Design the link between a burette's soft PTFE valve plug and the wheel that turns it. The two axes can lie 0.8 apart, and no side force may reach the plug, or its cone leaks.

Distances run rearward from the floor of the plug's slot. That slot is 6.1 wide and 7 deep, right across a 21 mm head. Behind the head is a washer of 15 bore, from 7 to 8, pressed on by a spring of the same bore up to 13. A cover with a hole that narrows to 14.6 ends at 24. The wheel's slot lies square to the plug's. It is 5.1 wide, 1 off centre, with 0.8 lead-ins, and runs from its mouth at 28.5 to its floor at 34.5.

The link stays in the burette when that is pulled off forward. Turning takes 0.3 N m, and the motor can reach 1 N m. Titrant may drip on it. 600 a year.

With slots square to each other at its two ends, the link can be the middle piece of an Oldham coupling: each end slides in its slot and passes only torque. Acetal slides well on PTFE and aluminium and stands a drip of dilute titrant, though not strong acid for long. It is turned, then both ends are milled.

The inner end is a blade 6 thick and 18.6 wide. The width spares the PTFE: 0.3 N m gives about 0.9 MPa at the blade's ends. It is also wider than the washer's bore, so the washer keeps the link in the burette.

The shank is 13 in diameter, which leaves 1 all round in washer and spring and 0.8 in the cover, just what the offset needs.

The outer tab is 5 thick, 1 off centre and bevelled 0.8 at its tip. It ends 1 short of the wheel's floor and bears on 3.4 of flank: about 4 MPa at its ends in use and 13 at the motor's peak.

The model, in CadQuery:

```python
"""Valve stem. An Oldham coupling's middle piece: its blade slides in the plug and its tab, square to that, in the wheel, so that the two axes may lie 0.8 apart and the cone feels only torque.
The tab bears on 3.4 of flank, with 4 MPa in use and 13 at the motor's peak, and ends 1 short of the slot's floor.
Z runs rearward, and the floor of the plug's slot lies at z = 22."""

import cadquery as cq

LEAD_IN = 0.5
PLUG_YS = (-6, 22, 29)
VALVE_STEM_D = 13
TAB_YS = (46, 55.5)
BLADE_D = 18.6
BLADE_T = 6
BLADE_END_PLAY = 0.25
TAB_T, TAB_OFFSET, TAB_LEAD_IN = 5, 1, 0.8  # off centre, so that it couples one way only

BLADE_YS = (PLUG_YS[1] + BLADE_END_PLAY, PLUG_YS[2] - BLADE_END_PLAY, PLUG_YS[2] + LEAD_IN)  # its end, its shoulder in front of the washer, the end of its flats

(end, shoulder, neck), (root, tip), r = BLADE_YS, TAB_YS, VALVE_STEM_D / 2

stem = (
    cq.Workplane("XZ")
    .polyline([(0, end), (BLADE_D / 2, end), (BLADE_D / 2, shoulder), (r, shoulder), (r, tip), (0, tip)])
    .close()
    .revolve(360, (0, 0, 0), (0, 1, 0))
)

blade_sides = (
    cq.Workplane("XY", origin=(0, 0, end))
    .pushPoints([(side * (BLADE_D + BLADE_T) / 2, 0) for side in (-1, 1)])
    .rect(BLADE_D, BLADE_D)
    .extrude(neck - end)
)
stem = stem.cut(blade_sides)

flank = [(TAB_T / 2, root), (2 * r, root), (2 * r, tip), (TAB_T / 2 - TAB_LEAD_IN, tip), (TAB_T / 2, tip - TAB_LEAD_IN)]
for side in (-1, 1):
    tab_side = (
        cq.Workplane("YZ")
        .polyline([(side * y - TAB_OFFSET, z) for y, z in flank])
        .close()
        .extrude(2 * r, both=True)
    )
    stem = stem.cut(tab_side)

result = stem
```
